- Joins eight armature coils in parallel to one phase terminal of a flywheel generator. It is cast in epoxy with them.
- Datum: machine axis, the connector's underside, and the terminal's direction as 0°.
- Terminal: a 24 mm rod, upright, 258 mm from the axis.
- The coils' flat inner ends lie 319 mm from the axis, at 22.5° and every 45°. By turns they stand at heights of 15 to 25 mm and 27 to 37 mm.
- Two other phases' rings lie above, the first from 5 mm up, with a bore of 650 mm. Their tabs, 38 mm wide, run inward at 30° and 60°. Phases need 2 mm of epoxy between them.
- 130 A per coil, 1,040 A in all, for 15 s; up to 1,027 Hz.
- 100 a year.

The coils sit all round the machine and the terminal at one point, so the connector is a flat ring with one tab inward and eight fingers folded up. It is laser cut from 3 mm copper sheet and bent, as 100 a year won't pay for a press tool. The fingers are cut from the sheet inside the ring's bore.

Three millimetres leaves the 2 mm of epoxy below the next phase. At 1,027 Hz current reaches about 2 mm deep from each face, so it still uses the full thickness.

The ring is 35 mm wide. Current splits both ways from the tab, so 520 A flows in 105 mm², or 5 A/mm². The 38 mm tab carries 9 A/mm², which warms it by only some 6 K in 15 s.

The fingers are 16 mm wide and reach 37 mm up, so one shape meets coils in both layers. They stand 6 mm inside the other rings and about 14 mm from their tabs.

The model, in build123d:

```python
"""Phase connector U."""

from build123d import *

TEETH = 8
TERMINAL_R = 258
RESIN = 2
COIL_T = 10
COIL_IN = 319
LAYER = 12
RIM_Z, COIL_Z = 112, 129
RIM_TOP = COIL_Z + LAYER + COIL_T + RESIN
CONNECTOR_T = 3
CONNECTOR_IN = 325
CONNECTOR_OUT = 360
CONNECTOR_Z = [RIM_Z + RESIN + k * (CONNECTOR_T + RESIN) for k in range(3)]
TERMINAL_D = 24
CUT = Mode.SUBTRACT
LOW = (Align.CENTER, Align.CENTER, Align.MIN)


def block(x0, x1, y0, y1, z0, z1, mode=Mode.ADD):
    with Locations((x0, y0, z0)):
        Box(x1 - x0, y1 - y0, z1 - z0, align=Align.MIN, mode=mode)


def bosses(points, d, z0, z1, plane=Plane.XY, mode=Mode.ADD):
    with Locations(*[plane.location * Pos(x, y, z0) for x, y in points]):
        Cylinder(d / 2, z1 - z0, align=LOW, mode=mode)


def holes(points, d, z0, z1, plane=Plane.XY):
    bosses(points, d, z0, z1, plane, CUT)


def disc(d, z0, z1, bore=0):
    bosses([(0, 0)], d, z0, z1)
    if bore:
        holes([(0, 0)], bore, z0, z1)


def bent_section(line, t, r, plane):
    """The section of a strip of thickness t along a centre line with bends of inside radius r."""
    line = [Vector(*p) for p in line]
    sides = [(b - a).normalized().rotate(Axis.Z, 90) * (t / 2) for a, b in zip(line, line[1:])]
    mitres = [sides[0], *((a + b) / (1 + a.dot(b) / a.dot(a)) for a, b in zip(sides, sides[1:])), sides[-1]]
    outline = [p - m for p, m in zip(line, mitres)] + [p + m for p, m in zip(line, mitres)][::-1]
    with BuildSketch(plane) as section:
        Polygon(*[(p.X, p.Y) for p in outline], align=None)
        for p, m, a, b in zip(line[1:], mitres[1:], sides, sides[1:]):
            inward = m if a.cross(b).Z > 0 else -m
            fillet(section.vertices().sort_by_distance(p + inward)[0], r)
            fillet(section.vertices().sort_by_distance(p - inward)[0], r + t)
    return section.sketch


def bent(line, t, r, z0, z1, plane):
    extrude(bent_section(line, t, r, plane.offset(z0)), z1 - z0, dir=plane.z_dir)


phase = 0

t, top = CONNECTOR_T, RIM_TOP - RESIN - CONNECTOR_Z[phase]
with BuildPart() as finger:
    bent([(CONNECTOR_IN + 5, t / 2), (COIL_IN - t / 2, t / 2), (COIL_IN - t / 2, top)], t, t, -8, 8, Plane.XZ)
with BuildPart() as ring:
    disc(2 * CONNECTOR_OUT, 0, t, 2 * CONNECTOR_IN)
    block(TERMINAL_R, CONNECTOR_IN + 5, -19, 19, 0, t)
    bosses([(TERMINAL_R, 0)], 38, 0, t)
    holes([(TERMINAL_R, 0)], TERMINAL_D + 0.1, 0, t)
    with PolarLocations(0, TEETH, 180 / TEETH):
        add(finger.part)

result = ring.part
```
